In a small stair-climbing track, this roller carries the belts and passes the drive from one set to the next; eight are needed a year. From its middle outward it takes two HTD 8M belts, each 23 mm wide and 0.6 mm apart, and one 6 mm belt of the same pitch centred at 27.5 mm on each side, all on 18 grooves, and it turns on two 608 bearings (22 × 7 mm) whose inner faces the axle sets at 20 mm. The side plates are 64 mm apart, half the loaded machine's weight can rest on one roller with 160 N, each 6 mm belt passes on up to 124 N, and it turns at little more than one revolution a second.

Three belt lanes with grooves and guides would mean tooth cutting and loose flanges in metal. For eight pieces I print it in PA12 powder, all in one.

The middle lane is 46.8 mm wide for the belt pair, and each side lane is 6.2 mm. Rings 1 mm wide and 45.5 mm in diameter stand about 0.5 mm above the groove tips and keep each belt in its lane. The whole is 63.2 mm long, which leaves 0.4 mm to each side plate.

Inside, a hollow of 32 mm diameter saves powder and weight, with 2.6 mm left under the grooves. Its 19 mm openings let loose powder out and form the shoulders for the bearings. Printed bores are not true enough for a press fit, so the seats are bored to 21.96 mm.

The part in CadQuery (millimetres):

```python
"""Toothed roller."""

from math import asin, atan2, cos, degrees, dist, pi, radians, sin
import cadquery as cq

EDGE = 0.4
PLAY = 0.05
SEAT_FIT = {"608": 0.04, "6001": 0.015}
BEARING = {"608": (8, 12.5, 22, 7), "6001": (12, 17.1, 28, 8)}  # bore, inner ring, outside, width
ROLLER_SEAT = 20
ROLLER_BORE = 19
BELT_PITCH = 8
PITCH_LINE = 0.686
GROOVE_R = 2.7
GROOVE_DEEP = 3.6
TRANSFER_WIDTH = 6
TRANSFER_LANE = 27.5
ROLLER_TEETH = 18
TOOTHED_WIDTH = 63.2
GUIDE_D, GUIDE_WIDTH, ROLLER_HOLLOW = 45.5, 1, (32, 17)  # rings that keep each belt in its lane; the hollow's diameter and half length


def polar(radius, angle, about=(0, 0)):
    return about[0] + radius * cos(radians(angle)), about[1] + radius * sin(radians(angle))


def heading(a, b):
    return degrees(atan2(b[1] - a[1], b[0] - a[0]))


def run(a, b):
    """The straight from circle a to circle b. A circle is (x, y, r), passed anticlockwise, or clockwise if r < 0."""
    side = heading(a, b) + degrees(asin((a[2] - b[2]) / dist(a[:2], b[:2]))) - 90
    return polar(a[2], side, a), polar(b[2], side, b)


def straights(circles):
    return [run(a, b) for a, b in zip(circles, circles[1:] + circles[:1])]


def course(workplane, circles):
    """A closed wire of straights and arcs round the circles."""
    lines = straights(circles)
    workplane = workplane.moveTo(*lines[0][0])
    for (_, end), (following, _) in zip(lines, lines[1:] + lines[:1]):
        workplane = workplane.lineTo(*end).tangentArcPoint(following, relative=False)
    return workplane.close()


def pitch_radius(teeth):
    return teeth * BELT_PITCH / 2 / pi


def pulley_radius(teeth):
    return round(pitch_radius(teeth) - PITCH_LINE, 2)


def pulley_circles(teeth):
    """HTD grooves that flare into round tips, the first on +x."""
    outside = pulley_radius(teeth)
    middle = outside - GROOVE_DEEP + GROOVE_R
    tip = 2 * middle * sin(pi / 2 / teeth) - GROOVE_R - PLAY
    return [circle for k in range(teeth) for circle in ((*polar(middle, 360 * k / teeth), -GROOVE_R),
                                                        (*polar(outside - tip, 360 * (k + 0.5) / teeth), tip))]


def roller_blank(outside):
    """A hollow roller from the half of its outside, with a 608 seat in each end."""
    seat = BEARING["608"][2] - SEAT_FIT["608"]
    end = outside[-1][1]
    half = [*outside, (seat + 2 * EDGE, end), (seat, end - EDGE), (seat, ROLLER_SEAT),
            (ROLLER_BORE, ROLLER_SEAT), (ROLLER_BORE, ROLLER_HOLLOW[1]), ROLLER_HOLLOW]
    points = [(d / 2, -z) for d, z in reversed(half)] + [(d / 2, z) for d, z in half]
    return cq.Workplane("XZ").polyline(points).close().revolve(360, (0, 0), (0, 1))


lane = TRANSFER_WIDTH + 0.2
wide = 2 * (TRANSFER_LANE - GUIDE_WIDTH) - lane
roller = roller_blank([(GUIDE_D, TOOTHED_WIDTH / 2)])
for middle, width in ((0, wide), (-TRANSFER_LANE, lane), (TRANSFER_LANE, lane)):
    ring = cq.Workplane("XY", origin=(0, 0, middle - width / 2)).circle(GUIDE_D)
    roller = roller.cut(course(ring, pulley_circles(ROLLER_TEETH)).extrude(width))

result = roller
```
